Needed: 20,000 a year of the body that passes a ball screw's thrust to a router carriage. Datum: flange's outer face; angles anticlockwise seen from the far end, from one flat's middle.
- Housing: bore 28 H7, seat at 10 mm; flange 48, flats 40 apart; M5 screws on a 38 circle at 45, 90, 135, 225, 270, 315°. Length 48 at most.
- M6 grease nipple: 5 mm, 112.5°.
- Balls: 3.175 mm, circle 16.6, lead 5 left-hand, contact 42°. Shaft 16.
- Three round-ended return inserts, 12.94 x 5.44, fitted from inside, long axis 34° to the circumference, rising with angle; at 17, 23.67, 30.33 mm and 20, -100, -220°. Channel radius 1.7. Domed side lugs, radius 1.69, centred 8.6 from the axis, ±2.7 along and ∓0.8 round.
- A wiper 22.3 x 4.5 in each end, locked by an M2.5 x 2.5 screw.
- Thrust 13.2 kN either way, the static rating.

The track must be hard yet keep its lead. I turn and chase 31CrMoV9 in the quenched and tempered state and nitride it afterwards; with no later quench, the groove stays true without thread grinding.

The groove has two 1.7 mm arcs and runs right through between the wiper recesses. Each window is 13 x 5.5 mm, a cutter's round-ended slot with 0.06 mm of play for adhesive. Beside it, two lead-ins of 1.7 mm section let balls take load without meeting an edge; their spare ends seat the insert's lugs.

At 42 mm long, the nut has room for all three windows between the flange relief and the far recess. The recesses are 22.5 mm wide and 5 deep. The far one leaves a 2.65 mm wall, so its set screw sits below the barrel's surface. The 28 mm pilot drops to 27.8 after 10 mm to ease entry. A 2 mm passage slants from the grease port past the recess into the groove.

CAD program (CadQuery, mm):

```python
"""Nut body."""

from math import cos, hypot, pi, radians, sin, sqrt
import cadquery as cq

LEAD = 5
HAND = -1  # single start, left-hand: it is not interchangeable with the right-hand screw of this size
BALL_D = 3.175
PITCH_R = 8.3  # ball centres
ARCH_R = 1.7  # gothic arch, 0.535 of the ball
CONTACT, END_PLAY = 42, 0.03  # contact angle once the nut's axial play is taken up; it rises to 47 at the static rating
SKEW = hypot(1, LEAD / (2 * pi * PITCH_R))  # the groove is so much wider in a section through the axis than square across
ARCH_BACK = (ARCH_R - BALL_D / 2) * cos(radians(CONTACT))  # each arc's centre lies behind and beside the ball's
ARCH_ASIDE = (ARCH_R - BALL_D / 2) * sin(radians(CONTACT)) - END_PLAY / 4
FLANK, EDGE_R = 71, 0.3  # the arch ends this far round, beyond the contact patch at the static rating, in a rounded edge that the balls climb
BREAK, HOLE_BREAK = 0.5, 0.3  # chamfers
NUT_L = 42
FLANGE_D, FLANGE_T, FLATS = 48, 10, 40
PILOT_D, PILOT_L, BARREL_D = 28, 10, 27.8  # pilot g6
RELIEF_D, RELIEF_W, ROOT_R = 26.8, 1.5, 0.5  # grinding relief under the flange
BOLT_D, BOLT_CIRCLE = 5.5, 38
BOLT_ANGLES = [side + step for side in (90, 270) for step in (-45, 0, 45)]
BORE_D = 17.2
PORT_D, PORT_ANGLE = 6, 90 - HAND * 22.5  # M6 grease port
PORT_THREAD, PORT_CORE, PORT_DEPTH = 6.5, 5, 9
PASSAGE_D, PASSAGE_SLANT = 2, 15  # drilled through the port, past the wiper's recess and into the groove
RECESS_D = 22.5
RECESS_L = 5
SET_D = 2.5
SET_IN = 3
SET_Z = (SET_IN, NUT_L - SET_IN)
CIRCUITS = 3
WINDOW_L, WINDOW_W, WINDOW_SLANT = 13, 5.5, 34
WINDOW_Z, WINDOW_ANGLE = 17, 20
WINDOWS = [(WINDOW_Z + i * LEAD * (1 + 1 / CIRCUITS), WINDOW_ANGLE + HAND * i * 360 / CIRCUITS) for i in range(CIRCUITS)]
GROOVE_Z = WINDOW_Z - LEAD / 2 - HAND * LEAD * WINDOW_ANGLE / 360  # where the nut's groove passes +X
LEAD_IN_R, LEAD_IN_TILT, LEAD_IN_AT = 6.5, 7, 38  # it crosses the ball circle so many degrees from the window's middle, just past its end
MOUTH, LIFT = 35, 1.5  # a ball leaves the groove so many degrees before the middle, and rises so far
CHANNEL_R = 1.7


def helix(radius):
    """The track's helix, rising from +X at z = 0."""
    return cq.Wire.makeHelix(LEAD, LEAD, radius, lefthand=HAND < 0)


def flank(angle, radius=ARCH_R):
    """A point of the arch as (depth from the ball circle, half width)."""
    return radius * cos(radians(angle)) - ARCH_BACK, (radius * sin(radians(angle)) - ARCH_ASIDE) * SKEW


def groove_section(way):
    """Gothic arch with rounded edges, as (radius, z); way is -1 into the shaft, 1 into the nut."""
    def arch(angle, radius=ARCH_R):
        depth, half = flank(angle, radius)
        return PITCH_R + way * depth, half

    def below(point):
        return point[0], -point[1]

    apex = (PITCH_R + way * (sqrt(ARCH_R**2 - ARCH_ASIDE**2) - ARCH_BACK), 0)
    edge_x, edge_z = arch(FLANK, ARCH_R + EDGE_R)
    lip = (edge_x - way * EDGE_R, edge_z)
    return (
        cq.Workplane("XZ")
        .moveTo(*apex)
        .threePointArc(arch(CONTACT), arch(FLANK))
        .radiusArc(lip, way * EDGE_R)
        .lineTo(PITCH_R - way, lip[1])
        .lineTo(PITCH_R - way, -lip[1])
        .lineTo(*below(lip))
        .radiusArc(below(arch(FLANK)), way * EDGE_R)
        .threePointArc(below(arch(CONTACT)), apex)
        .close()
    )


def groove(way, through, start, end):
    """The helical groove that passes +X at z = through, turn by turn, from start to end."""
    turn = groove_section(way).sweep(helix(PITCH_R), isFrenet=True).val()
    first = start - LEAD / 2 - (start - LEAD / 2 - through) % LEAD
    count = int((end + LEAD / 2 - first) / LEAD) + 1
    return cq.Workplane().newObject([turn.moved(cq.Location((0, 0, first + i * LEAD))) for i in range(count)])


def ball_centre(angle):
    """A ball's way through the deflector that stands on +X: out of one groove, over the shaft's crest, into the next."""
    t = min(max((angle + MOUTH) / (2 * MOUTH), 0), 1)
    over = pi * t * t * (3 - 2 * t)
    radius = PITCH_R + LIFT * sin(over)
    return cq.Vector(radius * cos(radians(angle)), radius * sin(radians(angle)), HAND * LEAD * (angle / 360 + cos(over) / 2))


def radial(z, angle, radius=0):
    """The plane whose normal points out from the axis, with x round the nut."""
    c, s = cos(radians(angle)), sin(radians(angle))
    return cq.Plane((radius * c, radius * s, z), (-s, c, 0), (c, s, 0))


def lead_in(side):
    """Centre of the lead-in's circle beside the window that stands on +X; side is 1 above the window, -1 below."""
    frame = cq.Plane(cq.Location((0, 0, 0), (1, 0, 0), HAND * LEAD_IN_TILT))
    crossing = frame.toLocalCoords(ball_centre(-HAND * side * LEAD_IN_AT))
    return frame.location * cq.Location((crossing.x - sqrt(LEAD_IN_R**2 - crossing.y**2), 0, crossing.z))


def passage():
    """The plane square to the grease passage, half way down the port."""
    middle = radial(FLANGE_T / 2, PORT_ANGLE, (FLANGE_D - PORT_DEPTH) / 2)
    return cq.Plane(middle.location * cq.Location((0, 0, 0), (1, 0, 0), PASSAGE_SLANT))


def rings(*places):
    """Picks the circular edges round the axis at the given (radius, z)."""
    return lambda e: e.geomType() == "CIRCLE" and any(
        abs(e.radius() - r) < 0.001 and abs(e.Center().z - z) < 0.001 for r, z in places
    )


flange, pilot, barrel, relief, recess, bore = (d / 2 for d in (FLANGE_D, PILOT_D, BARREL_D, RELIEF_D, RECESS_D, BORE_D))
nut = (
    cq.Workplane("XZ")
    .polyline([
        (recess, 0), (flange, 0), (flange, FLANGE_T), (relief, FLANGE_T), (relief, FLANGE_T + RELIEF_W), (pilot, FLANGE_T + RELIEF_W),
        (pilot, FLANGE_T + PILOT_L), (barrel, FLANGE_T + PILOT_L + BREAK), (barrel, NUT_L), (recess, NUT_L),
        (recess, NUT_L - RECESS_L), (bore, NUT_L - RECESS_L), (bore, RECESS_L), (recess, RECESS_L),
    ])
    .close()
    .revolve(360, (0, 0, 0), (0, 1, 0))
)
nut = nut.edges().filter(rings((flange, 0), (flange, FLANGE_T), (barrel, NUT_L))).chamfer(BREAK)
nut = nut.edges().filter(
    rings((relief, FLANGE_T), (relief, FLANGE_T + RELIEF_W), (recess, RECESS_L), (recess, NUT_L - RECESS_L))
).fillet(ROOT_R)
nut = nut.cut(groove(1, GROOVE_Z, RECESS_L, NUT_L - RECESS_L))

# flats and bolt holes
flats = (
    cq.Workplane()
    .pushPoints([((FLATS + FLANGE_T) / 2, 0), (-(FLATS + FLANGE_T) / 2, 0)])
    .rect(FLANGE_T, FLANGE_D)
    .extrude(FLANGE_T)
)
bolts = (
    cq.Workplane()
    .pushPoints([(BOLT_CIRCLE / 2 * cos(radians(a)), BOLT_CIRCLE / 2 * sin(radians(a))) for a in BOLT_ANGLES])
    .circle(BOLT_D / 2)
    .extrude(FLANGE_T)
)
nut = nut.cut(flats).cut(bolts)
nut = nut.edges().filter(lambda e: e.geomType() == "CIRCLE" and abs(e.radius() - BOLT_D / 2) < 0.01).chamfer(HOLE_BREAK)

ring = cq.Solid.makeTorus(LEAD_IN_R, CHANNEL_R).rotate(cq.Vector(0, 0, 0), cq.Vector(0, 0, 1), 180)
for z, angle in WINDOWS:
    window = cq.Workplane(radial(z, angle)).slot2D(WINDOW_L, WINDOW_W, -HAND * WINDOW_SLANT).extrude(PILOT_D)
    place = cq.Location((0, 0, z)) * cq.Location((0, 0, 0), (0, 0, 1), angle)
    lead_ins = cq.Workplane().newObject([ring.moved(place * lead_in(side)) for side in (1, -1)])
    nut = nut.cut(window).cut(lead_ins)

# grease port, its countersink begun clear of the flange
nut = nut.copyWorkplane(cq.Workplane(radial(FLANGE_T / 2, PORT_ANGLE, flange + BREAK))).cskHole(
    PORT_D, PORT_D + 4 * BREAK, 90, PORT_THREAD + BREAK
)
nut = nut.cut(cq.Workplane(radial(FLANGE_T / 2, PORT_ANGLE, flange)).circle(PORT_CORE / 2).extrude(-PORT_DEPTH))
nut = nut.cut(cq.Workplane(passage()).circle(PASSAGE_D / 2).extrude(-bore * 2))

for z in SET_Z:
    nut = nut.cut(cq.Workplane(radial(z, 0)).circle(SET_D / 2).extrude(flange))

result = nut
```
